A lighter's lever opens its cap through two short projections, one on each cheek of the cap, 4.6 mm from the cap's axle; this part is one of them. The cheek is 0.4 mm sheet with its inner face 3.8 mm from the centre plane and a 1.45 mm hole. Outside it, the lever's arm lies from 4.4 to 5.0 mm out and has a fork 1.55 mm wide, which slides along the part by about 1.4 mm in each stroke. The body's wall stands 5.4 mm out, and inside the cheek there is 1.4 mm before the spark wheel. If the cap jams under a hard squeeze, each part takes 21 N sideways. The yearly need is 200,000.

The load acts outside a sheet only 0.4 mm thick, which can't hold a bare pin square. So the stud has a flat head, 3 mm across and 0.45 mm thick, that lies against the cheek's inside and is soldered there. The head also keeps it from pulling out through the hole.

The shank is 1.4 mm across, which leaves 0.15 mm of play in the fork. Its 1.3 mm length takes it through the cheek and the whole arm to 5.1 mm, short of the wall. With 21 N at 0.5 mm from the cheek, the bending stress is 10.5 / 0.27 = 39 MPa.

A head and a plain shank are one blow in a cold header, in C10C steel wire. The stud is chromed together with the cap, after soldering.

The model, in FreeCAD:

```python
"""Cap stud. z = 0 is the cheek's inner face, 3.8 mm from the centre plane; +z points outward."""

import FreeCAD as App
import Part
from FreeCAD import Vector

STUD_D = 1.4
STUD_L = 1.3
STUD_HEAD_D = 3
STUD_HEAD_H = 0.45
EDGE = 0.2

head = Part.makeCylinder(STUD_HEAD_D / 2, STUD_HEAD_H, Vector(0, 0, -STUD_HEAD_H))
bottom_edges = [e for e in head.Edges if e.BoundBox.ZMax < -STUD_HEAD_H / 2]
head = head.makeFillet(EDGE, bottom_edges)

stud = Part.makeCylinder(STUD_D / 2, STUD_L)

result = head.fuse(stud).removeSplitter()
Part.show(result)
```
